A service opening in the deck of an outdoor robot, 148 x 320 mm with 15 mm corner radii, has to stay rainproof under a flat 2 mm aluminium lid that is taken off now and then. Four M6 screws, 89 mm to each side of the opening's middle and 109 mm before and behind it, draw the lid down onto washers 12 mm across and 2 mm high. The seal stays on the deck when the lid comes off. We need 100 a year.

The washers fix the gap at 2 mm, so the seal only has to be thicker than that by the right amount. Closed-cell EPDM foam of 3 mm is squeezed by a third: enough to follow a slightly wavy sheet. It must be a soft grade, which presses with about 0.04 N/mm2 at that squeeze, because the thin lid does bow. The seal's ends lie 55 mm past the screws, and 164 x 8 x 0.04 = 52 N under each lifts the lid there by roughly half a millimetre. That leaves the foam squeezed by about a sixth, which still keeps rain out; a firmer one would lift the lid further.

The washers also limit the width. Their inner edges are 83 mm from the middle and the opening's edge is at 74. An 8 mm band ends at 82 and passes them with 1 mm to spare, so the ring runs unbroken inside the screws and the lid's holes need no seal of their own. The screws' threaded holes in the deck lie outside the ring too, and rain could creep down them, so the screws go in with medium threadlocker each time the lid is fitted.

It is one closed frame, 164 x 336 mm outside, with corners concentric to the opening's, so there is no butt joint to leak. At 100 a year it is cut from sheet on the laser without a die, then glued to the deck.

The model, in CadQuery:

```python
"""Hatch gasket."""

import cadquery as cq

GASKET_T = 3
GASKET_W = 8
HATCH_WAY = (148, 320)


def gasket(w, h, r):
    """A frame of closed-cell foam round an opening, drawn at its free thickness."""
    opening = cq.Workplane("XY").rect(w, h).extrude(GASKET_T).edges("|Z").fillet(r)
    return (
        cq.Workplane("XY")
        .rect(w + 2 * GASKET_W, h + 2 * GASKET_W)
        .extrude(GASKET_T)
        .edges("|Z")
        .fillet(r + GASKET_W)
        .cut(opening)
    )


result = gasket(*HATCH_WAY, 15)
```
